Users run their own hoses and cables along a robot's forearm to the tool. Provide the support they tie them to.

Positions are from an M4 thread in the forearm's flat, upright outer face, near the wrist:
- At the rear, a support with a 4.5 mm hole waits 385 mm back, 18 mm out from the face and 55.5 mm down. The new part goes beneath it. The support's upright comes down between 4 and 7 mm out from the face.
- Lines weigh up to 2 kg in all, and pull three times as hard in motion. The forearm rolls, so the pull comes from any side.
- At least five tying points, using 14 mm square tie mounts with M4 screws.
- It must come off easily, because it covers part of a service lid.
- Coolant splash. 1,500 a year.

This is a shelf 415 mm long, held by one screw at each end. I cut it from 3 mm S355 by laser, bend it once into an angle, tap it and paint it.

The level leg is 43 mm wide and carries five 4.5 mm holes for tie mounts, with five M4 threads beside them. The upright leg is 34 mm high over most of the length and stiffens the shelf. Only a short tab at the front rises to the M4 thread on the forearm.

Over the last 99 mm the upright is cut away and the shelf starts 7 mm out from the face, clear of the rear support's upright.

That flat end is the weak part. With its own weight the bracket carries about 80 N over 385 mm, so the section where the upright ends sees 2.6 N m. It is 36 × 3 mm and has 54 mm³, which gives 49 MPa.

Two screws free the whole bracket from the arm.

The model, in build123d:

```python
"""Cable bracket.

x runs out from the forearm's face, y back from the wrist and z up. The origin is the wrist's centre;
the M4 thread from which the brief measures is at x 78, y 36, z 33.5.
"""

import math
from collections import namedtuple
from build123d import *

X, Y, Z = Vector(1, 0, 0), Vector(0, 1, 0), Vector(0, 0, 1)
Cut = namedtuple("Cut", "kind out spots d depth inner", defaults=[0])
FLATS, BORES, HOLES = ("face", "pocket", "notch"), ("bore", "seat", "spigot"), ("hole", "tap", "tap through", "ream", "sink")


def on_x(x, points):
    return [Vector(x, y, z) for y, z in points]


def on_y(y, points):
    return [Vector(x, y, z) for x, z in points]


def on_z(z, points):
    return [Vector(x, y, z) for x, y in points]


def box(u0, u1, v0, v1):
    return [(u0, v0), (u1, v0), (u1, v1), (u0, v1)]


def shifted(points, centre):
    return [(u + centre[0], v + centre[1]) for u, v in points]


LEAD_IN = 0.5
PORT = 9.728
GLAND = 32
PITCH = {3: 0.5, 4: 0.7, 5: 0.8, 6: 1, 8: 1.25, 10: 1.5, 12: 1.75, 16: 2, PORT: 0.907, GLAND: 1.5}
TAP_DRILL = {3: 2.5, 4: 3.3, 5: 4.2, 6: 5, 8: 6.8, 10: 8.5, 12: 10.2, 16: 14, PORT: 8.8, GLAND: 30.5}
CLEAR = {3: 3.4, 4: 4.5, 5: 5.5, 6: 6.6, 8: 9, 10: 11, 12: 13.5, 16: 18}


def at(point, axis, toward=None):
    """The place whose z lies along axis, and whose x points toward the given way."""
    return Plane(Vector(point), x_dir=toward, z_dir=axis).location


PRONG_OUT = 78
BRACKET_THICK, BRACKET_Z, BRACKET_RIM, BRACKET_FRONT, BRACKET_TAB, BRACKET_LEG_END, BRACKET_BACK, BRACKET_NOTCH = 3, -22, 9, 21, 48, 337, 436, 85
BRACKET_PATH, BRACKET_SPOT = shifted([(119.5, BRACKET_Z), (PRONG_OUT, BRACKET_Z), (PRONG_OUT, 41.5)], (BRACKET_THICK / 2, -BRACKET_THICK / 2)), (36, 33.5)
TIE_MOUNTS = [(98, y) for y in (32, 60, 159, 258, 357)]
STAND_FOOT = (96, 421)
BRACKET_CUTS = [Cut("tap through", Z, on_z(BRACKET_Z, [(100, 46), *[(114, y + 10) for _, y in TIE_MOUNTS[1:]]]), 4, BRACKET_THICK)]


def outline(spots, radius=0):
    face = Face(Wire.make_polygon(spots))
    return face.fillet_2d(radius, face.vertices()) if radius else face


def prism(spots, way, radius=0):
    return Solid.extrude(outline(spots, radius), way)


def spun(profile):
    """A body of revolution about z from (radius, z) corners."""
    return Solid.revolve(outline(on_y(0, profile)), 360, Axis.Z)


def drill_point(r, deep):
    """140 degrees, with its chisel edge."""
    return [(r, -deep), (0.1, -deep - 0.36 * r), (0, -deep - 0.36 * r)]


def cutter(cut):
    """What a round feature takes away, with its mouth at z = 0."""
    r, deep = cut.d / 2, cut.depth
    if cut.kind == "tap":
        core, drilled = TAP_DRILL[cut.d] / 2, deep + 3 * PITCH[cut.d]
        return spun([(0, 0), (r, 0), (r, -deep), (core, -deep), *drill_point(core, drilled)])
    if cut.kind == "ream":
        return spun([(0, 0), (r, 0), *drill_point(r, deep + 1)])
    if cut.kind == "seat":
        return spun([(0, 0), (r + LEAD_IN, 0), (r, -LEAD_IN), (r, -deep), (0, -deep)])
    if cut.kind == "sink":
        return spun([(0, 0), (r, 0), (1, 1 - deep), (0, 1 - deep)])
    return spun(box(cut.inner / 2 if cut.kind == "spigot" else 0, r, -deep, 0))


def machine(cuts):
    """Takes the listed faces, pockets, bores and holes from the part that is being built."""
    flats = [prism(cut.spots, cut.out * -cut.depth, cut.inner) for cut in cuts if cut.kind in FLATS]
    bores, holes = ([cutter(cut).moved(at(spot, cut.out)) for cut in cuts if cut.kind in kinds for spot in cut.spots] for kinds in (BORES, HOLES))
    for tools in filter(None, (flats, bores, holes)):
        add(tools, mode=Mode.SUBTRACT)


def folded(path, thick, y0, y1):
    """Sheet bent square along path (x, z of its middle), with an inner radius of one thickness."""
    spots = on_y(y0, path)
    normals = [Y.cross(b - a).normalized() * (thick / 2) for a, b in zip(spots, spots[1:])]
    moves = [normals[0], *(a + b for a, b in zip(normals, normals[1:])), normals[-1]]
    face = outline([p + m for p, m in zip(spots, moves)] + [p - m for p, m in zip(spots, moves)][::-1])
    for before, p, after, move in zip(spots, spots[1:], spots[2:], moves[1:]):
        hollow = move * math.copysign(1, move.dot(before + after - p * 2))
        for corner, radius in ((p + hollow, thick), (p - hollow, 2 * thick)):
            face = face.fillet_2d(radius, [face.vertices().sort_by_distance(corner)[0]])
    return Solid.extrude(face, Y * (y1 - y0))


t = BRACKET_THICK
with BuildPart() as bracket:
    add(folded(BRACKET_PATH, t, BRACKET_FRONT, BRACKET_BACK))
    add(prism(on_x(PRONG_OUT - 1, box(BRACKET_TAB, BRACKET_BACK, BRACKET_RIM, 50)), X * 5), mode=Mode.SUBTRACT)
    add(prism(on_x(BRACKET_NOTCH, box(BRACKET_LEG_END, BRACKET_BACK, -50, 50)), X * -10), mode=Mode.SUBTRACT)
    machine([Cut("hole", X, on_x(PRONG_OUT + t, [BRACKET_SPOT]), CLEAR[4], t), Cut("hole", Z, on_z(BRACKET_Z, [*TIE_MOUNTS, STAND_FOOT]), CLEAR[4], t), *BRACKET_CUTS])

result = bracket.part
```
